Nine cables and air tubes, tied in an 18.2 mm bundle, pass down through a robot's elbow, and they must be kept from touching the gear's hollow input, which has a 29 mm bore and spins at up to 5,600 rpm. The part sits in the flange below the gear and turns with it; from the flange's top face, the flange has a recess 39 mm across and 3 deep over a 28 mm bore, and the gear's output closes over the recess with a 35.9 mm hole. The input and its wheel reach up to 61 mm, a fixed guard with a 30 mm hole ends at 71 mm, and 150 robots a year each need one.

The cables twist and rub here, so I want a smooth, slippery tube with no metal edge. Acetal turned from bar gives that without tooling.

The tube is 27 mm outside, which leaves 1 mm to the spinning bore all round. A 2 mm wall gives a 23 mm bore, 2.4 mm clear of the bundle on each side. It rises 75 mm, so it ends 4 mm above the guard and the bundle enters past every moving part. Both mouths have 1 mm chamfers inside, where the cables bend over them.

Below, a seat 28.1 mm across and 9 long presses into the flange's 28 mm bore. The press alone could creep in acetal, so a collar 38.5 × 3 mm lies in the recess. The gear's output has a smaller hole and shuts it in, so the sleeve can't climb.

The part in CadQuery (millimetres):

```python
"""Elbow sleeve."""

import cadquery as cq

SLEEVE_GRIP = 0.1
LEAD_IN = 0.5

SLEEVE_COLLAR, SLEEVE_SEAT, SLEEVE_WALL = 3, 9, 2

FLANGE = dict(seat=28, collar=39)


def sleeve(seat, collar, length):
    """Origin on top of the collar; the tube rises through the reducer."""
    tube, low = seat - 1, -SLEEVE_COLLAR - SLEEVE_SEAT
    return (
        cq.Workplane("XY", origin=(0, 0, low))
        .circle((seat + SLEEVE_GRIP) / 2)
        .extrude(SLEEVE_SEAT)
        .faces(">Z")
        .workplane()
        .circle((collar - 0.5) / 2)
        .extrude(SLEEVE_COLLAR)
        .faces(">Z")
        .workplane()
        .circle(tube / 2)
        .extrude(length)
        .faces("<Z or >Z")
        .edges()
        .chamfer(LEAD_IN)
        .faces(">Z")
        .workplane()
        .hole(tube - 2 * SLEEVE_WALL)
        .faces("<Z or >Z")
        .edges(cq.selectors.RadiusNthSelector(0))
        .chamfer(1)
    )


result = sleeve(FLANGE["seat"], FLANGE["collar"], 75)  # ends above the elbow guard
```
